Round-rimmed film frames slide into a rack and need an end stop on each side wall. Datum: x from the rack's front, y from its centreline, z from its base.
- Frames: 13 in a stack, z 32 to 153.5, rim radius 200 mm. Pushed home, their centres must lie at x 200, y 0.
- Wall: a recess from x 272 to 388 and z 30 to 160, with its floor at y 188.5. A pocket in that floor, from x 292.5 to 372.5 and z 37 to 153, is 2.25 mm deeper. The recess's rear wall may take load.
- M3 screws come through the wall at x 283 and 382, z 45 and 145, and stand 4.5 mm out of the recess floor.
- Load: 60 N square to the rims, with the rack on its back.
- It wears, so it must be replaceable from outside. The frames' edges must not be damaged.
- Wet cleaning, 15 to 60 °C. 1,200 a year.

The stop should wear before the frames do, and it lives in water and isopropanol, so it is acetal, milled from plate with heights taken from its underside.

One flat bevel serves all 13 frames. At 30° to the wall it is tangent to a 200 mm rim centred at x 200, touching at about x 300. The stop starts 2 mm thick at its front and reaches 17 mm after 26 mm, just past the contact line.

At 111 mm long it sits against the recess's rear wall and leaves 5 mm free in front. The rear wall then takes the rearward push, and the plastic can grow forward when warm. Its 128 mm height covers every frame.

A 70 × 108 mm window saves weight behind the bevel. The strip in front of it bridges the 116 mm high pocket in the wall: 13 mm wide there and at least 11 mm thick, it sees about 3 MPa under 60 N, against some 60 MPa that acetal bears. The four 4 mm holes take threaded inserts, since M3 threads in acetal would creep under a tightened screw.

CAD program (build123d, mm):

```python
"""Rear stop. Origin in the middle of the face that lies on the recess's floor, at the rack's x 332.5 and z 95.
Here x points to the rack's rear and z inward, to the frames."""

from math import asin, cos, degrees, radians, sin, tan
from build123d import *

FRAME_D = 400
WIDTH = 386
PLATE_T = 12
SPAN = WIDTH - 2 * PLATE_T
WIRE_D = 3
WIRE_X = 39
WIRE_Y = 188
WIRE_ARM = 45.5
RIM_GAP = 0.5  # between the frames' rims and the wire that locks them in at the front; the largest frame, 400.5 across, takes it up
LOCK_ANGLE = degrees(asin(WIRE_Y / (WIRE_ARM + WIRE_D / 2 + RIM_GAP + FRAME_D / 2)))
FRAME_X = WIRE_X + WIRE_Y / tan(radians(LOCK_ANGLE))
STOP_M = 3
STOP_X = 332.5
STOP_SCREW_PITCH = (99, 100)
STOP_L, STOP_H, STOP_T, STOP_R, STOP_BEVEL = 111, 128, 17, 5, 30
WINDOW_X, WINDOW_L, WINDOW_H = 8, 70, 108
INSERT_D = STOP_M + 1
SEAT_DEPTH = 7.5
STOP_Y = SPAN / 2 + SEAT_DEPTH
STOP_NOSE = STOP_Y - (FRAME_D / 2 - (STOP_X - STOP_L / 2 - FRAME_X) * sin(radians(STOP_BEVEL))) / cos(radians(STOP_BEVEL))
BEVEL_L = (STOP_T - STOP_NOSE) / tan(radians(STOP_BEVEL))
POCKET_R = 5.5

with BuildPart() as stop:
    with BuildSketch():
        RectangleRounded(STOP_L, STOP_H, STOP_R)
        with Locations((WINDOW_X, 0)):
            RectangleRounded(WINDOW_L, WINDOW_H, POCKET_R, mode=Mode.SUBTRACT)
    extrude(amount=STOP_T)
    with BuildSketch(Plane.XZ):
        Polygon((-STOP_L / 2, STOP_NOSE), (BEVEL_L - STOP_L / 2, STOP_T), (-STOP_L / 2, STOP_T), align=None)
    extrude(amount=STOP_H / 2, both=True, mode=Mode.SUBTRACT)
    with GridLocations(*STOP_SCREW_PITCH, 2, 2):
        Hole(INSERT_D / 2)

result = stop.part
```
